- Swings under a cement nozzle to cut the strand and hold back drips. Datum: the swing axis, which crosses the nozzle's axis at right angles.
- Nozzle: 10 mm outside, 8 mm orifice, 18.6 mm below the datum. Its end is a ball face of 19 mm radius about the crossing point. It is clamped at the height where it rests on the shut gate.
- In front: a micro servo's horn with a 7 mm hub, 3 mm deep, and an arm 4 mm wide that reaches 9 mm from the datum, toward the shoe. Its face stands 9 mm from the nozzle's axis. An M2 x 6 cap screw must hold it from the gate's side.
- Behind: a fixed 7.3 mm bearing hole, from 9 to 13 mm from the nozzle's axis.
- Swing: 60°. Open, no part may be lower than the orifice.
- Load: 0.5 bar of paste on the orifice. The servo stalls at 0.18 N m.
- Washed daily. Two a year, plus spares as grit wears them.

A lid that slides across the orifice must keep the same gap all the way. Here the nozzle's end is a ball about the swing axis, so I make the gate a visor with a matching seat of 19.05 mm radius, drawn with 0.05 mm of gap at every angle. A powder print doesn't hold that closely, so it helps that the nozzle is set down on the shut gate; how well it seals is to be tested.

The shoe covers 20° to either side, or 6.5 mm, against an orifice radius of 4 mm. Its leading edge is bevelled to under 1 mm so that it cuts the strand. Open, its lowest point is 3 mm above the orifice.

Paste presses with 0.05 MPa x 50 mm² = 2.5 N. With friction that is under 0.02 N m, a tenth of what the servo has.

Two cheeks, 11 mm apart, pass the nozzle with 0.5 mm each side. The front one has a pocket shaped like the horn, so the arm turns the gate and the screw only holds it. The rear one carries a 7 mm stub, hollow so that the screw goes in through it. PA12 from the powder printer makes this yoke in one piece, and a worn one is cheap to replace.

The model, in CadQuery:

```python
"""Gate. A yoke about y with a bevelled shoe, drawn shut; the servo's horn carries its front cheek, and a stub the rear one."""

import math
import cadquery as cq

M2_CLEAR = 2.4
FIT = 0.1
GATE_R = 19
GATE_GAP = 0.05
GATE_HUB, GATE_THROAT, GATE_CHEEK, GATE_HUB_T, GATE_HUB_L = 10, 11, 3, 6.5, 12
SHOE_T, SHOE_HALF, SHOE_BEVEL, SHOE_LAND = 2.5, 20, 8, 0.9  # half and bevel in degrees
GATE_STUB, GATE_STUB_L, GATE_HEAD = 7, 3.5, (4.4, 2.2)
MICRO_HORN = (7, 7, 4, 1.5)
MICRO_HUB_L = 3


def polar(radius, angle):
    return radius * math.cos(math.radians(angle)), radius * math.sin(math.radians(angle))


def barrel(d, start, end):
    """A round boss or bore from start to end along y."""
    return cq.Workplane("XZ", origin=(0, start, 0)).circle(d / 2).extrude(start - end)


half, sole, seat = GATE_THROAT / 2, GATE_R + SHOE_T, GATE_R + GATE_GAP
front, rear, (hub, reach, width, _) = -half - GATE_HUB_T, half + GATE_CHEEK, MICRO_HORN

heel, toe = polar(sole, SHOE_HALF - 90), polar(sole, SHOE_BEVEL - SHOE_HALF - 90)
gate = (
    cq.Workplane("XZ", origin=(0, rear, 0))
    .polyline([heel, (GATE_HUB / 2, 0), (-GATE_HUB / 2, 0), polar(GATE_R + SHOE_LAND, -SHOE_HALF - 90), toe])
    .threePointArc((0, -sole), heel)
    .close()
    .extrude(rear - front)
    .union(barrel(GATE_HUB, front, rear))
)
gate = gate.cut(
    cq.Workplane("XY")
    .box(2 * sole, -rear - front, sole, centered=(True, False, False))
    .translate((0, front, -GATE_HUB_L - sole))
)

# the throat, and the seat for the nozzle's end
edge = math.sqrt(seat**2 - half**2)
throat = (
    cq.Workplane("XY")
    .moveTo(0, -half)
    .lineTo(edge, -half)
    .threePointArc((seat, 0), (edge, half))
    .lineTo(0, half)
    .close()
    .revolve(360, (0, 0, 0), (0, 1, 0))
)
gate = gate.cut(throat).union(barrel(GATE_STUB, rear, rear + GATE_STUB_L))

# the servo's horn lies in this pocket and turns it
pocket = barrel(hub + FIT, front, front + MICRO_HUB_L).union(
    cq.Workplane("XZ", origin=(0, front, 0))
    .center(0, -reach / 2)
    .slot2D(reach + width + FIT, width + FIT, 90)
    .extrude(-MICRO_HUB_L)
)
gate = (
    gate.cut(pocket)
    .cut(barrel(M2_CLEAR, front, 0))
    .cut(barrel(GATE_HEAD[0], -half - GATE_HEAD[1], rear + GATE_STUB_L))  # the horn's screw goes in through the stub
)

result = gate
```
